- Shuts the open end of a gripper's air cylinder and stops its piston.
- Datum: cylinder axis, in the plane where cover meets housing; Y to the front, Z outward.
- Housing: 35.8 mm mouth, 4.9 mm deep, for a 33 x 1.5 O-ring. Mounting lands 46.6 mm apart rise to Z 3.6, and nothing may stand above them.
- Threads: M4 at X ±15, Y 17.5 and -15.5.
- Air: M3 ports at X ±20.5, Y -11.5, each over a 5 mm seat, 1.35 mm deep, with a 3 x 1 O-ring. The opening air, up to 8 bar, enters the mouth at its +X side, from Z -3.2 to -4.7, and needs a way past the cover.
- Sealing balls: two, 3.5 mm, pressed into the housing's air drillings at X ±20.5, Y 3, 0.1 mm below the joint. The cover backs them.
- Switches, 4 mm round, slide in past the front edge at X ±3.75, Y 20.4.
- Piston: 16 mm hub lands at Z 1.3; its 30.9 mm skirt, which then ends at Z 1 with a 0.8 mm chamfer, must stay clear.
- Loads: about 910 N steady, plus landings at 0.5 m/s, for millions of cycles.
- Quantity: 1,000 a year.

The cover has to seal and take the piston's blows in little height. It is milled from flat 7075-T6 bar in two set-ups and hard anodised.

The plate is 3.5 mm thick, so it stays 0.1 mm below the lands. Four countersunk M4 screws carry about 910 / 4 = 228 N each. A 35.68 mm spigot, 3.6 mm long, centres the cover and carries the O-ring. Below it, 1.1 mm of the air's way into the mouth stays open.

The spigot is hollow, 31.5 mm inside, to take the piston's end. The hub lands on a floor 2.2 mm thick. That floor bends at each landing, so an R1.5 joins it to the spigot.

Two pilots, 4.8 mm across and 0.6 mm long, enter the port seats and shut in their O-rings below the joint. A 12 x 3.5 mm notch in the front edge lets the switches in.

The part in OpenSCAD (millimetres):

```openscad
// Base cover. Its origin is the cylinder's axis in the face that lies on the housing.

$fn = 96;
ROUND_FN = 192;  // facets of the spigot and its recess
eps = 0.01;

SUNK_HEAD = 2.3;
LEAD = 0.3;  // chamfer at mouths and edges
RING_GROOVE = [1.2, 2];  // depth and width of the seal's groove
CYLINDER_Y = -1;  // the cylinder's axis, from the housing's middle; the Y of screws and ports below is from that middle too
MOUTH = 35.8;
PORT_X = 20.5;
BASE_PORT_Y = -12.5;
PLUG_THREAD = 3;
PORT_SEAL_SEAT = 5;
PILOT_D = PORT_SEAL_SEAT - 0.2;  // on the cover: it shuts each port seal in, below the joint
PILOT_LENGTH = 0.6;
COVER_LENGTH = 46.4;
COVER_WIDTH = 41.6;
COVER_THICKNESS = 3.5;
COVER_CHAMFER = 0.2;
COVER_SCREW = 4;
COVER_HOLE = 4.3;
COVER_SCREW_X = 15;
COVER_SCREW_Y = 16.5;
NOTCH_WIDTH = 12;
NOTCH_DEPTH = 3.5;
NOTCH_R = 1.6;
SPIGOT_D = MOUTH - 0.12;
SPIGOT_LENGTH = 3.6;
COVER_RECESS = 31.5;
COVER_FLOOR = 1.3;  // the piston lands on this floor
COVER_ROOT_R = 1.5;
COVER_SEAL_Z = -1.8;
SIGNS = [1, -1];
COVER_HOLES = [for (i = SIGNS, j = SIGNS) [i * COVER_SCREW_X, j * COVER_SCREW_Y]];
BASE_PORTS = [for (i = SIGNS) [i * PORT_X, BASE_PORT_Y]];

// The mouth of a 90 degree seat that takes the whole height of the head.
function countersink(size) = size + 2 * SUNK_HEAD;

// A countersunk through hole, with its mouth at z = 0.
module countersunk(size, hole, depth) {
    lead = (countersink(size) - hole) / 2;
    translate([0, 0, -depth - eps])
        cylinder(d = hole, h = depth + 2 * eps);
    translate([0, 0, -lead])
        cylinder(r1 = hole / 2, r2 = hole / 2 + lead + eps, h = lead + eps);
}

// The groove for a ring that seals on diameter d, centred at z.
module ring_groove(d, size, z) {
    rotate_extrude($fn = ROUND_FN)
        translate([d / 2 - size[0], z - size[1] / 2])
            square([2 * size[0], size[1]]);
}

module outline() {
    hull() {
        square([COVER_LENGTH, COVER_WIDTH - 2 * LEAD], center = true);
        square([COVER_LENGTH - 2 * LEAD, COVER_WIDTH], center = true);
    }
}

// The notch, flared at the top for the chamfer along its edge.
module notch() {
    flare = COVER_CHAMFER + eps;
    hull()
        for (i = SIGNS, j = SIGNS)
            translate([i * (NOTCH_WIDTH / 2 - NOTCH_R), j * (NOTCH_DEPTH - NOTCH_R), -eps])
                cylinder(r = NOTCH_R, h = COVER_THICKNESS + 2 * eps);
    hull()
        for (i = SIGNS, j = SIGNS)
            translate([i * (NOTCH_WIDTH / 2 - NOTCH_R), j * (NOTCH_DEPTH - NOTCH_R), COVER_THICKNESS - COVER_CHAMFER])
                cylinder(r1 = NOTCH_R, r2 = NOTCH_R + flare, h = flare);
}

module plate() {
    difference() {
        translate([0, -CYLINDER_Y, 0])
            hull() {
                linear_extrude(COVER_THICKNESS - COVER_CHAMFER)
                    outline();
                translate([0, 0, COVER_THICKNESS - eps])
                    linear_extrude(eps)
                        offset(delta = -COVER_CHAMFER)
                            outline();
            }
        translate([0, COVER_WIDTH / 2 - CYLINDER_Y, 0])
            notch();
    }
}

module spigot() {
    difference() {
        translate([0, 0, -SPIGOT_LENGTH]) {
            cylinder(d1 = SPIGOT_D - 2 * LEAD, d2 = SPIGOT_D, h = LEAD, $fn = ROUND_FN);
            translate([0, 0, LEAD])
                cylinder(d = SPIGOT_D, h = SPIGOT_LENGTH - LEAD + eps, $fn = ROUND_FN);
        }
        ring_groove(MOUTH, RING_GROOVE, COVER_SEAL_Z);
    }
}

module recess() {
    r = COVER_RECESS / 2;
    bottom = -SPIGOT_LENGTH - eps;
    rotate_extrude($fn = ROUND_FN)
        hull() {
            translate([0, bottom])
                square([r, COVER_FLOOR - COVER_ROOT_R - bottom]);
            translate([0, bottom])
                square([r - COVER_ROOT_R, COVER_FLOOR - bottom]);
            translate([r - COVER_ROOT_R, COVER_FLOOR - COVER_ROOT_R])
                circle(COVER_ROOT_R);
        }
}

difference() {
    union() {
        plate();
        spigot();
        for (p = BASE_PORTS)
            translate([p[0], p[1] - CYLINDER_Y, -PILOT_LENGTH])
                cylinder(d = PILOT_D, h = PILOT_LENGTH + eps);
    }
    recess();
    for (p = COVER_HOLES)
        translate([p[0], p[1] - CYLINDER_Y, COVER_THICKNESS])
            countersunk(COVER_SCREW, COVER_HOLE, COVER_THICKNESS);
    for (p = BASE_PORTS)
        translate([p[0], p[1] - CYLINDER_Y, -PILOT_LENGTH - eps])
            cylinder(d = PLUG_THREAD, h = PILOT_LENGTH + COVER_THICKNESS + 2 * eps);
}
```
